Four equal covers, side by side at 108.5 mm pitch, each shut a six-port circuit module into a patch panel from behind, without tools. Taking the module's middle and the panel's front as datum, the panel's coated flanges stand 40.94 mm apart and 17.3 mm deep, with slots 9 x 4 mm centred at x = ±28.5, 8.2 mm back. The board, 102 x 36 mm, has its rear at 16.6 mm and carries two terminal rows, 95 x 5.2 mm, at heights ±10; two foam strips, 3 mm wide at heights ±14.7, must be squeezed to 1.8 mm against it. A plug may push the board back with 30 N, and the board's position varies by up to 0.3 mm. At the panel's ends, a cable bar's arms, 55.35 mm from the end covers' middles and 20 mm back, need support against sideways push. V-0; 400,000 a year.

Snapping replaces screws, so the part must flex a little and still hold: ABS V0, moulded, with 1.4 mm walls.

Four ramped barbs, 8.6 mm wide, spring about 0.9 mm into the flange slots. Their backs are square, so a push on the board does not ride them out. A land behind each barb centres the cover between the flanges.

The plate's inner face stands at 18.4 mm, which leaves the foam its 1.8 mm. Three ribs 1.5 mm high end 0.3 mm short of the board: the barbs still snap home when the board sits far back, and a hard push lands on the ribs. Two openings, 95.5 x 5.7 mm, pass the terminal rows.

A 5 mm pad on each end reaches 55.25 mm from the middle, just short of the bar's arm. Pads and niches lie diagonally opposite, so a pad that faces another cover enters its niche, and one mould serves all four places.

CAD program (CadQuery, mm):

```python
"""Carrier. A cover over the board. Four barbs on its long walls hold it in the flanges, and a land behind each centres it."""

import math

import cadquery as cq

SHEET = 1.2
COAT = 0.08
DRAFT, PLAY = 0.5, 0.25
HEIGHT = 43.5
NOTCH_X = 218
CATCH, CATCH_PITCH, CATCH_Y = (9, 4), 57, 8.2    # slots for the carriers' barbs
GROUPS = 4
GROUP_PITCH = 108.5
JACK_DEPTH = 15
BOARD_T = 1.6
ROW_PITCH = 20
BLOCK_L = 95
BLOCK_W = 5.2
CARRIER_L, CARRIER_BACK, RIM_Y = 107.7, 20.2, 17.5
PAD, PAD_Z, PAD_LEAD = (5, 3.7), 6.5, 1                 # pads on its ends back the arms of the cable bar
CARRIER_FRONT, WALL = 2.4, 1.4
RIB, RIB_H, RIB_PITCH = 1, 1.5, 17
RIB_GAP = 0.3                                           # lets the barbs snap home over a thick board
BARB_W, BARB_L, BARB_H, LAND = 8.6, 3.2, 1.05, 1.5      # the barb's back is square


def spaced(count, pitch):
    return [(i - (count - 1) / 2) * pitch for i in range(count)]


MID = HEIGHT / 2
BOARD_Y = JACK_DEPTH + BOARD_T
GROUP_XS = spaced(GROUPS, GROUP_PITCH)
ROW_ZS = spaced(2, ROW_PITCH)
FLARE = math.tan(math.radians(DRAFT))


def at_depth(y):
    """The plane parallel to the panel's face, y behind it. Its normal points to the front."""
    return cq.Workplane("XZ", origin=(0, y, 0))


PLATE_Y, CARRIER_Z = BOARD_Y + RIB_GAP + RIB_H, MID - SHEET - PLAY
CARRIER_X, PAD_X, PAD_Y = CARRIER_L / 2, NOTCH_X - GROUP_XS[-1], CARRIER_BACK - PAD[1]
NICHE = (2 * (CARRIER_X + PAD_X + PLAY - GROUP_PITCH), PAD[0] + 2 * PLAY)
NICHES = [(CARRIER_X, -PAD_Z), (-CARRIER_X, PAD_Z)]


def cavity_section(grow):
    """The cavity's rounded outline, grown on every side."""
    return (
        cq.Sketch()
        .rect(CARRIER_L - 2 * WALL - 0.2 + 2 * grow, 2 * (CARRIER_Z - WALL + grow))
        .vertices()
        .fillet(WALL / 2 + grow)
    )


barb_back = CATCH_Y + CATCH[1] / 2 - 2 * COAT
barb = [(barb_back + y, CARRIER_Z + z) for y, z in [(-BARB_L, 0), (LAND, 0), (LAND, PLAY), (0, PLAY), (0, BARB_H), (-0.5, BARB_H)]]
pad = [(CARRIER_X - WALL, PAD_Y), (PAD_X, PAD_Y), (PAD_X, CARRIER_BACK - PAD_LEAD), (PAD_X - PAD_LEAD, CARRIER_BACK), (CARRIER_X - WALL, CARRIER_BACK)]

# the rim stands behind the flanges, flush with them
envelope = (
    at_depth(RIM_Y)
    .rect(2 * CARRIER_L, 2 * CARRIER_Z)
    .extrude(RIM_Y - CARRIER_FRONT)
    .union(at_depth(CARRIER_BACK).rect(2 * CARRIER_L, HEIGHT).extrude(CARRIER_BACK - RIM_Y))
)
carrier = (
    at_depth(CARRIER_BACK)
    .rect(CARRIER_L, 2 * HEIGHT)
    .extrude(CARRIER_BACK, taper=DRAFT)
    .intersect(envelope)
)

# the end walls step round the niches
steps = (
    at_depth(PLATE_Y)
    .pushPoints(NICHES)
    .rect(NICHE[0] + 2 * WALL + 0.2, NICHE[1] + 2 * WALL)
    .extrude(PLATE_Y, taper=DRAFT)
)
cavity = (
    at_depth(PLATE_Y)
    .placeSketch(
        cavity_section(0),
        cavity_section(PLATE_Y * FLARE).moved(cq.Location(cq.Vector(0, 0, PLATE_Y))),
    )
    .loft(ruled=True)
    .cut(steps)
)
carrier = carrier.cut(cavity)

# ribs take a hard push on a plug from the board, close to the walls
ribs = (
    at_depth(PLATE_Y)
    .pushPoints([(0, z) for z in spaced(3, RIB_PITCH)])
    .rect(CARRIER_L - WALL, RIB)
    .extrude(RIB_H, taper=DRAFT)
)
carrier = carrier.union(ribs)

blocks = (
    at_depth(CARRIER_BACK)
    .pushPoints([(0, z) for z in ROW_ZS])
    .rect(BLOCK_L + 2 * PLAY, BLOCK_W + 2 * PLAY)
    .extrude(CARRIER_BACK - PLATE_Y)
)
carrier = carrier.cut(blocks)

for x in spaced(2, CATCH_PITCH):
    catch = cq.Workplane("YZ", origin=(x, 0, 0)).polyline(barb).close().extrude(BARB_W / 2, both=True)
    carrier = carrier.union(catch).union(catch.mirror("XY"))

end_pad = cq.Workplane("XY", origin=(0, 0, PAD_Z)).polyline(pad).close().extrude(PAD[0] / 2, both=True)
carrier = carrier.union(end_pad).union(end_pad.rotate((0, 0, 0), (0, 1, 0), 180))

# niches for the neighbours' pads
niche = (
    at_depth(CARRIER_BACK)
    .rect(*NICHE)
    .workplane(offset=CARRIER_BACK)
    .rect(*[size + 2 * CARRIER_BACK * FLARE for size in NICHE])
    .loft(ruled=True)
)
for x, z in NICHES:
    carrier = carrier.cut(niche.translate((x, 0, z)))

result = carrier
```
